On a welding robot, this bracket joins a round mounting plate to the flat arm that holds the MIG torch.

The plate's face is zero for distance, and its centre is zero for height. The plate is 104 mm across and takes two M6 screws from behind, at heights of +36 and −36 mm. The torch arm is 8 mm thick and lies flat against the bracket's side, 10 mm from the centre plane. An M8 screw holds it 53 mm out and 22 mm up, and its 6 mm dowel hole is 66 mm out and 30 mm up. The torch must not turn about the M8 screw.

The torch's middle is 123 mm out from the plate and 130 mm up. With its lead and fast moves it pulls up to 100 N in any direction, among heat and spatter. We build 800 robots a year.

I mill it from 20 mm flat bar, which puts the side face 10 mm from the centre plane. The material is brass: it machines quickly and needs no coating to stay free of rust near the arc.

The foot is 94 mm high, so both M6 threads sit inside it with 10 mm or more to the edge. They are 15 mm deep. Below the centre only a 20 mm thick leg is left to carry the lower screw. The load is small. In the bracket's own plane, the torch's middle is 179 mm from the foot's centre, and 100 N × 179 mm is 18 Nm, about 250 N on screws 72 mm apart. A sideways pull is worse, since the foot reaches only 10 mm to either side of its screws: 100 N × 123 mm is 12.3 Nm, and over 10 mm that is 1,230 N, or about 615 N on each screw. A tightened M6 screw of grade 8.8 clamps with some 9,000 N, so the foot stays shut.

The upper part reaches 80 mm out, round the M8 hole and the dowel, with 24 mm radii on its outer corners. The screw comes from the far side into the arm, and its head sits in a recess 3 mm deep. A reamed 6 mm hole, 8 mm deep, takes the dowel that stops the torch from turning.

The model, in build123d:

```python
"""Torch lug.

The plate's face is at X = -292, and out from the plate is -X. Y is the height from the plate's centre; the torch arm lies on the -Z side.
"""

import math
from collections import namedtuple
from build123d import *

ALONG = Plane((0, 0, 0), x_dir=(0, 0, -1), z_dir=(1, 0, 0))  # parallel to the plate's face: its z is the program's X
PITCH = {3: 0.5, 4: 0.7, 5: 0.8, 6: 1, 8: 1.25, 10: 1.5, 12: 1.75, 16: 2, 24: 3}
TAP_DRILL = {3: 2.5, 4: 3.3, 5: 4.2, 6: 5, 8: 6.8, 10: 8.5, 12: 10.2, 16: 14, 24: 21}
CLEARANCE = {3: 3.4, 4: 4.5, 5: 5.5, 6: 6.6, 8: 9, 10: 11, 12: 13.5, 16: 17.5}
COUNTERBORE = {4: 8, 5: 10, 6: 11, 8: 15, 10: 18, 12: 20, 16: 26}
Holes = namedtuple("Holes", "kind points d z0 z1 at through sunk")
Seat = namedtuple("Seat", "d z0 z1 centre at lead slope", defaults=((0, 0), Plane.XY, 0, 45))
Flat = namedtuple("Flat", "corners z0 z1 at", defaults=(Plane.XY,))
Slot = namedtuple("Slot", "ends d z0 z1 at")


def tapped(points, size, z0, z1, at=Plane.XY, through=False):
    return Holes("tap", points, size, z0, z1, at, through, 0)


def cleared(points, size, z0, z1, at=Plane.XY, sunk=0):
    """Through holes for screws of that size, counterbored "sunk" deep."""
    return Holes("clear", points, size, z0, z1, at, True, sunk)


def reamed(points, d, z0, z1, at=Plane.XY, through=False):
    return Holes("ream", points, d, z0, z1, at, through, 0)


def countersink(holes):
    """The lead-in of a reamed hole for a large pin."""
    return 0.5 if holes.kind == "ream" and holes.d >= 20 else 0


def polar(r, angle, centre=(0, 0)):
    return centre[0] + r * math.cos(math.radians(angle)), centre[1] + r * math.sin(math.radians(angle))


def stepped(z, *steps):
    """Diameters along z, each given with the z at which it ends: (d, from, to)."""
    return [(d, z0, z1) for (d, z1), z0 in zip(steps, [z] + [s[1] for s in steps])]


LUG_BOLTS = [(0, -36), (0, 36)]
LUG_PIVOT = (-345, 22)
LUG_HALF = 10
LUG_DOWEL = (-358, 30)
LUG_SIDE = [(-292, 48, 0), (-372, 48, 24), (-372, -4, 24), (-314, -8, 8), (-312, -46, 4), (-292, -46, 0)]
LUG_HOLES = [cleared([LUG_PIVOT], 8, LUG_HALF, -LUG_HALF, sunk=3), tapped(LUG_BOLTS, 6, -292, -307, ALONG), reamed([LUG_DOWEL], 6, -LUG_HALF, -2)]


def outline(corners):
    """A face through corners (x, y, radius)."""
    points, joints = [Vector(x, y) for x, y, _ in corners], []
    for k, (_, _, r) in enumerate(corners):
        p = points[k]
        a, b = (points[k - 1] - p).normalized(), (points[(k + 1) % len(points)] - p).normalized()
        half = math.radians(a.get_angle(b)) / 2
        joints.append([p + a * r / math.tan(half), p + (a + b).normalized() * (r / math.sin(half) - r), p + b * r / math.tan(half)] if r else [p])
    return closed(joints)


def wrap(circles, less=0):
    """A face whose edge runs anticlockwise round circles (x, y, radius) like a belt; a negative radius is a hollow."""
    circles = [(x, y, r - less) for x, y, r in circles]
    normals = [math.degrees(math.atan2(b[1] - a[1], b[0] - a[0]) - math.acos((a[2] - b[2]) / math.dist(a[:2], b[:2])))
               for a, b in zip(circles, circles[1:] + circles[:1])]
    joints = []
    for k, (x, y, r) in enumerate(circles):
        sweep_angle = (normals[k] - normals[k - 1]) % math.copysign(360, r)
        joints.append([Vector(polar(r, normals[k - 1] + sweep_angle * f, (x, y))) for f in (0, 0.5, 1)])
    return closed(joints)


def closed(joints):
    edges = []
    for joint, following in zip(joints, joints[1:] + joints[:1]):
        if len(joint) == 3:
            edges.append(Edge.make_three_point_arc(*joint))
        edges.append(Edge.make_line(joint[-1], following[0]))
    face = Face(Wire(edges))
    return face if face.normal_at().Z > 0 else closed([joint[::-1] for joint in reversed(joints)])


def prism(face, z0, z1, at=Plane.XY, mode=Mode.ADD):
    extrude(at.offset(z0) * face, amount=z1 - z0, dir=at.z_dir, mode=mode)


def spun(shape, at=Plane.XY, mode=Mode.ADD):
    """A solid of revolution under the line (radius, z, fillet)."""
    revolve(at.location * (Plane.XZ * outline([(0, shape[0][1], 0), *shape, (0, shape[-1][1], 0)])), Axis(at.origin, at.z_dir), mode=mode)


def machine(features):
    """Takes seats, flats, slots and holes out of the piece in hand."""
    for feature in features:
        way = math.copysign(1, feature.z1 - feature.z0)
        if isinstance(feature, Flat):
            prism(outline(feature.corners), feature.z0 - way, feature.z1, feature.at, Mode.SUBTRACT)
        elif isinstance(feature, Slot):
            prism(wrap([(*end, feature.d / 2) for end in feature.ends]), feature.z0 - way, feature.z1, feature.at, Mode.SUBTRACT)
        elif isinstance(feature, Seat):
            r, lead, flare = feature.d / 2, feature.lead, math.tan(math.radians(feature.slope))
            mouth = [(r + (lead + 1) * flare, feature.z0 - way, 0), (r, feature.z0 + lead * way, 0)] if lead else [(r, feature.z0 - way, 0)]
            spun([*mouth, (r, feature.z1, 0)], Plane(feature.at.location * Pos(*feature.centre)), Mode.SUBTRACT)
        else:
            depth = abs(feature.z1 - feature.z0) + feature.through
            steps = [(CLEARANCE[feature.d] if feature.kind == "clear" else feature.d, depth)]
            if feature.sunk:
                steps.insert(0, (COUNTERBORE[feature.d], feature.sunk))
            if feature.kind == "tap" and not feature.through:
                steps.append((TAP_DRILL[feature.d], depth + 2 * PITCH[feature.d]))
            side = [(d / 2, feature.z0 + way * z, 0) for d, *ends in stepped(-1, *steps) for z in ends]
            if lead := countersink(feature):
                side[:1] = [(feature.d / 2 + lead + 1, feature.z0 - way, 0), (feature.d / 2, feature.z0 + lead * way, 0)]
            hole = Solid.revolve(Plane.XZ * outline([(0, side[0][1], 0), *side, (0, side[-1][1], 0)]), 360, Axis.Z)
            add([feature.at.location * Pos(*point) * hole for point in feature.points], mode=Mode.SUBTRACT)


with BuildPart() as part:
    prism(outline(LUG_SIDE), -LUG_HALF, LUG_HALF)
    machine(LUG_HOLES)

result = part.part
```
